A cat laser toy has a glossy white hollow body, 60,000 a year, and this part is its left side (x < 0), closing flush on a right half at x = 0; y runs backward and z up from the foot's centre on the floor, in mm. The right half has a 2 mm wall, stepped on its inside, 1.05 wide and 1.7 deep, tubes of 3.4 bore at (y, z) = (-55, 12), (-26.5, 60), (-42, 161.8), (55, 12), (19.5, 120), and 7.3 catch studs with ledges at x = 4.8 at (-38.5, 147), (7.5, 147), (-25.5, 88), (26.5, 96). Inside, the part guides the head's 33 mm neck flanges, 1.8 apart, with a 27 x 1.5 O-ring on a 27 root at (-19.5, 156.4), holds the 1.6 mm edges of a circuit board (x = -22, y = 28.4 to 30, z = 28 to 48) and a motor plate (x = -26, y = -5.5 to 4.5, top z = 113), and takes ST2.2 screws from below at x = -46, y = ±20, z = 5.5. It also leaves half of the openings for the head's 31 mm neck and for a button in the back, an arch about 19 wide from z = 28.9 to 51.2, and a rib in it stops the head, whose lower flange carries a stop of 19.5 radius, at a turn of 60°.

The outside must be glossy and free of sink marks, so I mould it in ABS with a 2 mm wall and start most of what stands behind it about 1 mm thick. A 0.9 mm lip, 1.5 high, enters the right half's step. Five flat pegs, 1 mm thick, stand on ribs; their corners are 0.08 mm over the tube bores, so they bite and line up the seam.

Four tabs, 9 mm wide and 0.95 thick, snap over the studs. Each has a window that drops 0.8 mm behind the ledge, with 0.15 mm to spare lengthwise. The windows and the screw holes lie across the mould's opening, so they need short slides.

The neck shelf is 0.95 mm thick at the seam, with 0.5° of draft, and the head's stop under it starts 1.2 thick; both come to 1.4 at the wall, or 0.7 of it, like the longest ribs. A shelf of 1.2 with 0.6° of draft would come to 1.8, or 0.9 of the wall, and a stop of 1.4 to 1.6, and both would leave sink marks on the glossy side. The shelf is thinned from below and the stop from behind, so the head keeps its height and its 60° turn. I ask the right half's designer for the same shelf and stop, so that the shelves meet without a step. The shelf's 29.4 mm bore leaves the O-ring 1.2 mm of room, a 20% squeeze, and its lower edge lies 0.2 to 0.3 mm below the ring's middle. The slots for board and motor plate have funnels.

The part in build123d (millimetres):

```python
"""Left body half."""

import functools
import math
from build123d import *

WALL = 2
DRAFT = 1  # degrees
FINE_DRAFT = 0.6  # on ribs, posts and deep walls
SHELL_RIB, RIB_DRAFT = 0.95, 0.5  # ribs and tubes behind a glossy face start so thin that their roots come to 0.6 of the wall, the longest to about 0.7
FLOOR_GAP = 1.5  # the pads lift the rim
FOOT_HALF_WIDTH, FOOT_HALF_LENGTH = 60, 63.5
FOOT_WIDEST_Z, FOOT_RISE, FOOT_FULLNESS = 6, 29.5, 2.5
RIM_ROUND, CREASE_BLEND = 1.2, 1.2
SEAM_LINE, SEAM_LINE_DEPTH = 0.3, 0.4  # the fine groove along the seam of body and head
COLUMN = [(25, -49, 50, 38), (60, -33.5, 43, 37.5), (95, -33.5, 34, 35), (130, -41.5, 20.5, 31.5), (165, -49.5, 1.5, 29)]
VEE_TIP_Z, VEE_TIP_HALF, VEE_SPREAD, VEE_RISE = 88, 2.5, 0.28, 0.07  # the raised V widens and rises by so much a millimetre
SHOULDER_Z, SHOULDER_CREST_Y, SHOULDER_R, SHOULDER_CROSS_R, SHOULDER_ROUND = 168.5, -39, 115, 900, 4.2
NECK_Y, NECK_D, NECK_PLAY, NECK_LIP = -19.5, 31, 0.2, 0.5
BUTTON_Z = 38
BUTTON_FOOT_Z = 28.9
BUTTON_APEX_Z = 54.5
BUTTON_WIDTH = 19.6
BUTTON_FLANK_R, BUTTON_TOP_R, BUTTON_CORNER_R, BUTTON_PLAY = 55, 3.8, 1.5, 0.25
SCREW_LENGTH = 6.5
PILOT_D = 1.75
BOSS_D = 4.6
LEAD_IN = 0.3
BOSS_WEB = 11  # so tall a web braces each long boss
LIP = 0.9
LIP_HEIGHT = 1.5
LIP_PLAY = 0.1
PEG_BORE, PEG_T, PEG_LENGTH, PEG_NOSE = 3.4, 1, 4.5, 1  # flat pegs on ribs of the left half enter thin tubes of the right
PEG_GRIP = 0.08
TUBE_D = PEG_BORE + 2 * SHELL_RIB
SEAM_PEGS = [(-55, 12), (-26.5, 60), (-42, 161.8), (55, 12), (19.5, 120)]  # y, z
SEAM_HOOKS = [(-38.5, 147), (7.5, 147), (-25.5, 88), (26.5, 96)]  # y, z of the catch studs; the first two flank the neck
HOOK_WIDTH, HOOK_T, HOOK_BAR, HOOK_GAP = 9, 0.95, 2.2, 0.2  # each hook is a flat tab of the left half, beside a tube of the right
HOOK_WINDOW, HOOK_WINDOW_X, CATCH_PLAY = 5.6, 2.5, 0.15  # its window lies beyond the lip, and drops over the stud's head
CATCH_X = 4.8
HOOK_Y, HOOK_LENGTH = -TUBE_D / 2 - HOOK_GAP - HOOK_T / 2, CATCH_X + CATCH_PLAY + HOOK_BAR  # from the stud's axis, and beyond the seam
SLOT_PLAY, FUNNEL, FUNNEL_LENGTH = 0.3, 0.5, 1.8  # slots for the edges of board and motor plate
SHELF_Z, SHELF, SHELF_BORE, SHELF_FRONT, SHELF_BACK = 156.5, 0.95, 29.4, -55, -1
FLANGE_D = 33
NECK_STOP_T = 1.2
DRIVE_Z = 113
PLATE_T = 1.6
PLATE_SLOT_X, PLATE_SLOT_Y, PLATE_SLOT_LENGTH = 22.5, 18, 15  # where the left half takes the plate's edge
DRIVE_LUGS = [(12, -6), (20, 29.5)]
LUG_DROP = 6.5
LUG_SEAT = 0.7  # so deep each boss of the body enters its lug
BASE_TOP = FLOOR_GAP + WALL
BASE_SCREW_X = 46
BASE_SCREW_Y = 20
SEAT_Z = 5.5
BASE_LUG_HEIGHT = 7.4
LUG_POCKET = 7.5  # it hollows each lug of the body from beside the screw up to the wall
BOARD_Y = 28.4
BOARD_T = 1.6
BOARD_WIDTH = 32
BOARD_TAB_HEIGHT = 20
BACK_RIB = 4
BACK_RIB_PITCH = 10
BACK_RIB_GAP = 0.27
ARCS = ([k / 12 for k in range(13)], [0, 0.1, 0.24, 0.44, 0.7, 1])  # a half section: the column's oval, then the V


def column_row(z, wall):
    """Front, back and half width at z, on smooth curves through the rows of COLUMN."""
    def at(h):
        weights = [math.prod((h - b[0]) / (a[0] - b[0]) for b in COLUMN if b is not a) for a in COLUMN]
        return [sum(w * row[k] for w, row in zip(weights, COLUMN)) for k in (1, 2, 3)]
    return [v + way * wall * math.hypot(1, above - v) for v, above, way in zip(at(z), at(z + 1), (1, -1, -1))]


def column_point(arc, u, z, wall):
    front, back, half = column_row(z, wall)
    up = max(z - VEE_TIP_Z, 0)
    edge = math.pi - math.asin((VEE_TIP_HALF + VEE_SPREAD * up) / (half + wall))
    turn = edge + (math.pi - edge) * u if arc else edge * u
    proud = arc * VEE_RISE * up * up / (up + 8) * (1 - (1 - u) ** 4)
    return Vector(half * math.sin(turn), (front + back) / 2 - (back - front) / 2 * math.cos(turn) + proud, z)


def shoulder_z(x, y, wall):
    run = y - SHOULDER_CREST_Y
    return SHOULDER_Z - run ** 2 / (2 * SHOULDER_R) - x ** 2 / (2 * SHOULDER_CROSS_R) - slope(DRAFT) * x - wall * math.hypot(1, run / SHOULDER_R)


def slope(degrees):
    return math.tan(math.radians(degrees))


def blend(a, corner, b):
    return [a * (1 - t) ** 2 + corner * 2 * t * (1 - t) + b * t * t for t in (0, 0.25, 0.5, 0.75, 1)]


def body_line(arc, u, wall):
    """One line of the skin from the rim to the neck, zone by zone."""
    a, b, c, n = FOOT_HALF_WIDTH - wall, FOOT_HALF_LENGTH - wall, FOOT_RISE - wall, FOOT_FULLNESS
    crease, top = column_point(arc, u, 30, wall), column_point(arc, u, 160, wall)
    for _ in range(25):
        reach = math.hypot(crease.X / a, crease.Y / b)
        crease = column_point(arc, u, FOOT_WIDEST_Z + c * (1 - reach ** n) ** (1 / n), wall)
        top = column_point(arc, u, shoulder_z(top.X, top.Y, wall), wall)
    out = Vector(crease.X, crease.Y) / reach

    def dome(angle):
        r = (math.cos(angle) ** n + abs(math.sin(angle)) ** n) ** (-1 / n)
        return out * r * math.cos(angle) + Vector(0, 0, FOOT_WIDEST_Z + c * r * math.sin(angle))

    soft, round_ = CREASE_BLEND + wall / 2, SHOULDER_ROUND - 0.7 * wall
    rim = out + Vector(0, 0, FLOOR_GAP + slope(FINE_DRAFT) * out.X)
    first, last = 0 if wall else (rim.Z + RIM_ROUND - FOOT_WIDEST_Z) / c, math.atan2((crease.Z - FOOT_WIDEST_Z) / c, reach) - soft / 60
    foot = [dome(first + (last - first) * k / 7) for k in range(8)]
    lower = [column_point(arc, u, crease.Z + soft + (VEE_TIP_Z - crease.Z - soft) * k / 5, wall) for k in range(6)]
    upper = [column_point(arc, u, VEE_TIP_Z + (top.Z - round_ - VEE_TIP_Z) * k / 7, wall) for k in range(8)]
    neck = Vector(0, NECK_Y)
    ray = Vector(top.X, top.Y) - neck

    def deck(r):
        p = neck + ray.normalized() * r
        return p + Vector(0, 0, shoulder_z(p.X, p.Y, wall) + (0 if wall else NECK_LIP * math.exp((NECK_D / 2 - r) / 1.5)))

    shoulder = [deck(NECK_D / 2 - 0.3 + (ray.length - round_ - NECK_D / 2 + 0.3) * (k / 7) ** 1.4) for k in range(7, -1, -1)]
    start = [rim - Vector(0, 0, 3), foot[0]] if wall else blend(rim - out.normalized() * RIM_ROUND + Vector(0, 0, -slope(FINE_DRAFT) * out.normalized().X * RIM_ROUND), rim, foot[0])
    stub = [shoulder[-1], neck + ray.normalized() * 12 + Vector(0, 0, SHOULDER_Z + 3 - wall / 2)]
    return [start, foot, blend(foot[-1], crease, lower[0]), lower, upper, blend(upper[-1], top, shoulder[0]), shoulder, stub]


@functools.cache
def body_skin(wall=0):
    """The half at +x of foot, column and shoulder as one solid, and its face on the seam; with a wall, the room inside."""
    lines = [[body_line(arc, u, wall) for u in us] for arc, us in enumerate(ARCS)]
    faces, rims = [], []
    for zone, spots in enumerate(lines[0][0]):
        rings = [Wire([Edge.make_spline([line[zone][k] for line in arc], parameters=us) for arc, us in zip(lines, ARCS)]) for k in range(len(spots))]
        faces += Shell.make_loft(rings).faces()
        rims += [rings[0], rings[-1]]
    chords = [Edge.make_line(ring @ 0, ring @ 1) for ring in (rims[0], rims[-1])]
    faces += [Face(Wire([*ring.edges(), chord])) for ring, chord in zip((rims[0], rims[-1]), chords)]
    seam = Face(Wire([e for f in faces[:-2] for e in f.edges() if abs((e @ 0.5).X) < 1e-3] + chords))
    return Solid(Shell([*faces, seam])).fix(), seam


X, Y, Z = Vector(1, 0, 0), Vector(0, 1, 0), Vector(0, 0, 1)
ON_BASE = (Align.CENTER, Align.CENTER, Align.MIN)


def post(at, way, d, length, draft=0, mode=Mode.ADD):
    """A round post or hole of diameter d at its start; it narrows by the draft, or widens if that is negative."""
    with Locations(Plane(at, z_dir=way)):
        if draft:
            Cone(d / 2, d / 2 - length * slope(draft), length, align=ON_BASE, mode=mode)
        else:
            Cylinder(d / 2, length, align=ON_BASE, mode=mode)


def hole(at, way, d, depth, seat=None, lead=LEAD_IN, draft=FINE_DRAFT):
    """A cored hole with a lead-in; it has draft only beyond the depth that seats."""
    at, seat = Vector(at), seat or depth
    post(at, way, d, seat, mode=Mode.SUBTRACT)
    if depth > seat:
        post(at + way * seat, way, d, depth - seat, draft, Mode.SUBTRACT)
    post(at, way, d + 2 * lead, lead, 45, Mode.SUBTRACT)


def wall_rib(x, y, z, width, height, reach=45, draft=RIB_DRAFT, mode=Mode.ADD):
    """A rib along X from x into the wall, width by height at its free end; a pocket narrows instead."""
    grow = 2 * reach * slope(draft) * (1 if mode == Mode.ADD else -1)
    ends = [Plane.YZ.offset(at) * Pos(y, z) * Face.make_rect(width + more, height + more) for at, more in ((x, 0), (x + reach, grow))]
    add(Solid.make_loft([end.outer_wire() for end in ends], ruled=True), mode=mode)


def peg_width(over):
    """Of a flat peg whose corners stand so far over its socket's bore."""
    return math.sqrt((PEG_BORE + over) ** 2 - PEG_T ** 2)


@functools.cache
def seam_post(socket):
    """Along X, with a rib that ties it to the wall at +Y. The right half has a tube, cored down to the wall; the left has only the rib, which carries the peg."""
    start = 0 if socket else -PEG_BORE / 2
    with BuildPart() as fitting:
        wall_rib(0, start + 6, 0, 12, PEG_T, reach=36)
        if socket:
            post((0, 0, 0), X, TUBE_D, 36, -RIB_DRAFT)
            hole((0, 0, 0), X, PEG_BORE, 37, LEAD_IN, lead=0.2, draft=RIB_DRAFT)
    return fitting.part


@functools.cache
def flat_peg(over):
    """It goes on from the rib of a left half, and ends in a lead-in."""
    with BuildPart() as blade:
        for run, nose in ((0, 0), (PEG_LENGTH - PEG_NOSE, 0), (PEG_LENGTH, PEG_NOSE)):
            less = 2 * run * slope(RIB_DRAFT)
            with BuildSketch(Plane.YZ.offset(-run)):
                Rectangle(peg_width(over) - less - nose, PEG_T - less)
        loft(ruled=True)
    return blade.part


def button_outline(grow=0):
    """The button's arch as seen from the toy's front, on Plane.XZ."""
    left, right, apex = (-BUTTON_WIDTH / 2, BUTTON_FOOT_Z + 0.4), (BUTTON_WIDTH / 2, BUTTON_FOOT_Z + 0.4), (0, BUTTON_APEX_Z)
    with BuildLine(mode=Mode.PRIVATE) as sides:
        RadiusArc(left, apex, BUTTON_FLANK_R)
        RadiusArc(apex, right, BUTTON_FLANK_R)
        ThreePointArc(right, (0, BUTTON_FOOT_Z), left)
    with BuildSketch() as arch:
        for k, side in enumerate(sides.edges()):
            with Locations(side.arc_center):
                Circle(side.radius + grow, mode=Mode.INTERSECT if k else Mode.ADD)
        fillet(arch.vertices().sort_by(Axis.Y)[-1], BUTTON_TOP_R + grow)
        fillet(arch.vertices().group_by(Axis.Y)[0], max(BUTTON_CORNER_R + grow, 0.4))
    return arch.face()


def button_prism(grow, start, end, draft=0):
    face = Plane.XZ.offset(-start) * button_outline(grow)
    if not draft:
        return Solid.extrude(face, Y * (end - start))
    far = Plane.XZ.offset(-end) * button_outline(grow - abs(end - start) * slope(draft))
    return Solid.make_loft([face.outer_wire(), far.outer_wire()], ruled=True)


def body_openings(grow=0):
    """For the neck and the button."""
    neck = Solid.make_cylinder(NECK_D / 2 + NECK_PLAY + grow, 18, Plane((0, NECK_Y, SHELF_Z + 2), x_dir=-X, z_dir=Z))
    return [neck, button_prism(BUTTON_PLAY + grow, 40, 50)]


BASE_LUGS = [(BASE_SCREW_X, y, SEAT_Z) for y in (-BASE_SCREW_Y, BASE_SCREW_Y)]  # seats of the base plate's screws, drawn at +x
HOOK_PLACES, PEG_PLACES = ([Pos(0, y, z) * Rot(0 if y > NECK_Y else 180, 0, 0) for y, z in spots] for spots in (SEAM_HOOKS, SEAM_PEGS))  # Y points to the wall


def lug_cores():
    """The pilot hole in each lug, and the pocket that hollows it up to the wall; they are drawn downward."""
    with BuildPart() as cores:
        for x, y, z in BASE_LUGS:
            post((x, y, z - 1), Z, PILOT_D, SCREW_LENGTH + 0.6)
            with BuildSketch(Plane.XY.offset(z - 1)):
                with Locations((x + BOSS_D / 2, y)):
                    RectangleRounded(LUG_POCKET, BOSS_D - 2 * SHELL_RIB, 0.5, align=(Align.MIN, Align.CENTER))
            extrude(amount=SCREW_LENGTH + 1, taper=DRAFT)
    return cores.part


def hook_tab(end):
    """A hook of the left half from its nose to x = end, before its window."""
    with BuildPart() as tab:
        for x in (-HOOK_LENGTH, end):
            grow = 2 * x * slope(RIB_DRAFT)
            with BuildSketch(Plane.YZ.offset(x)):
                with Locations((HOOK_Y, 0)):
                    Rectangle(HOOK_T + grow, HOOK_WIDTH + grow)
        loft(ruled=True)
    return tab.part


def hook_window():
    with BuildPart() as window:
        with Locations((-HOOK_WINDOW_X, HOOK_Y - HOOK_T / 2 - 0.2, 0)):
            Box(CATCH_X + CATCH_PLAY - HOOK_WINDOW_X, HOOK_T + 1.2, HOOK_WINDOW, align=(Align.MAX, Align.MIN, Align.CENTER))
    return window.part


def edge_slot(x, y, z, width, height):
    """A slot with a funnel at its mouth, for the edge of a plate that is width by height."""
    width, height = width + SLOT_PLAY, height + SLOT_PLAY
    wall_rib(x, y, z, width + 2 * SHELL_RIB, height + 2 * SHELL_RIB)
    wall_rib(x, y, z, width, height, reach=20, mode=Mode.SUBTRACT)
    with BuildSketch(Plane.YZ.offset(x)) as mouth:
        with Locations((y, z)):
            Rectangle(width + 2 * FUNNEL, height + 2 * FUNNEL)
    extrude(mouth.sketch, FUNNEL_LENGTH + 0.3, taper=math.degrees(math.atan(FUNNEL / FUNNEL_LENGTH)), mode=Mode.SUBTRACT)


@functools.cache
def body_room(right):
    """The room in one half, drawn at +x, less all that stands in it."""
    with BuildPart() as fittings:
        wall_rib(0, (SHELF_FRONT + SHELF_BACK) / 2, SHELF_Z + 0.15, SHELF_BACK - SHELF_FRONT, SHELF)  # thinned from below, as the head rests on its top
        post((0, NECK_Y, SHELF_Z - 2), Z, SHELF_BORE, 4, mode=Mode.SUBTRACT)
        wall_rib(FLANGE_D / 2 + 0.6, NECK_Y - 0.1, SHELF_Z - 1.4, NECK_STOP_T, 2.8)  # stop for the head, which meets its front face
        add([seam_post(right).moved(place) for place in PEG_PLACES])
        for x, y, z in BASE_LUGS:
            wall_rib(x - BOSS_D / 2, y, z + BASE_LUG_HEIGHT / 2, BOSS_D, BASE_LUG_HEIGHT - 0.05)
        add(lug_cores(), mode=Mode.SUBTRACT)
        edge_slot((BOARD_WIDTH + SLOT_PLAY) / 2, BOARD_Y + BOARD_T / 2, BUTTON_Z, BOARD_T, BOARD_TAB_HEIGHT)
        if right:
            add([seam_post(True).moved(place * Pos(CATCH_X, 0, 0)) for place in HOOK_PLACES])
            for x, y, z in [(x - LUG_SEAT, NECK_Y + y, DRIVE_Z - LUG_DROP) for x, y in DRIVE_LUGS]:
                post((x, y, z), X, BOSS_D, 25, -FINE_DRAFT)
                wall_rib(x + LUG_SEAT + 0.5, y, z - BOSS_WEB / 2, SHELL_RIB, BOSS_WEB)
                hole((x, y, z), X, PILOT_D, 17, 5)
            for side in (-1, 1):
                wall_rib(0.5, BOARD_Y - BACK_RIB_GAP - BACK_RIB / 2, BUTTON_Z + side * BACK_RIB_PITCH / 2, BACK_RIB, SHELL_RIB)
        else:
            add([hook_tab(35).moved(place) for place in HOOK_PLACES])
            edge_slot(PLATE_SLOT_X, NECK_Y + PLATE_SLOT_Y, DRIVE_Z - PLATE_T / 2, PLATE_SLOT_LENGTH, PLATE_T)
    return body_skin(WALL)[0].cut(*fittings.solids())


def seam_strip(outer, inner, start, end):
    """A band of the seam's face between two depths, drawn out along X."""
    band = body_skin(outer)[1].cut(body_skin(inner)[1], Plane.YZ * Pos(0, BASE_TOP - 10) * Face.make_rect(200, 20))
    return Part([Solid.extrude(face.moved(Pos(start, 0, 0)), X * (end - start)) for face in band.faces()])


def body_seam_line():
    """This half's share of the groove that shows along the seam."""
    with BuildPart() as line:
        extrude((Plane.YZ * Pos(0, SHOULDER_Z / 2) * Face.make_rect(2 * FOOT_HALF_LENGTH + 10, SHOULDER_Z + 20)).cut(body_skin(SEAM_LINE_DEPTH)[1]).face(), SEAM_LINE / 2, X)
    return line.part


def body_tongue():
    """The lip, the pegs and the hooks of the left half, before it is mirrored."""
    with BuildPart() as tongue:
        add(seam_strip(WALL - LIP - LIP_PLAY / 2, WALL - LIP_PLAY / 2, -LIP_HEIGHT, 0))
        add(body_openings(), mode=Mode.SUBTRACT)
        with Locations((0, 0, BASE_TOP)):
            Box(10, 200, 0.6, mode=Mode.SUBTRACT)
        with Locations((0, NECK_Y, SHOULDER_Z)):
            Box(10, NECK_D + 5, 20, mode=Mode.SUBTRACT)
        add([flat_peg(PEG_GRIP).moved(place) for place in PEG_PLACES])
        add([hook_tab(0).moved(place) for place in HOOK_PLACES])
    return tongue.part


def body_shell(right):
    with BuildPart() as shell:
        add(body_skin()[0])
        add(body_room(right), mode=Mode.SUBTRACT)
        add(body_openings(), mode=Mode.SUBTRACT)
        add(body_seam_line(), mode=Mode.SUBTRACT)
    return shell.part


with BuildPart() as half:
    add(body_shell(False))
    add(body_tongue())
    add([hook_window().moved(place) for place in HOOK_PLACES], mode=Mode.SUBTRACT)
    mirror(about=Plane.YZ, mode=Mode.REPLACE)

result = half.part
```
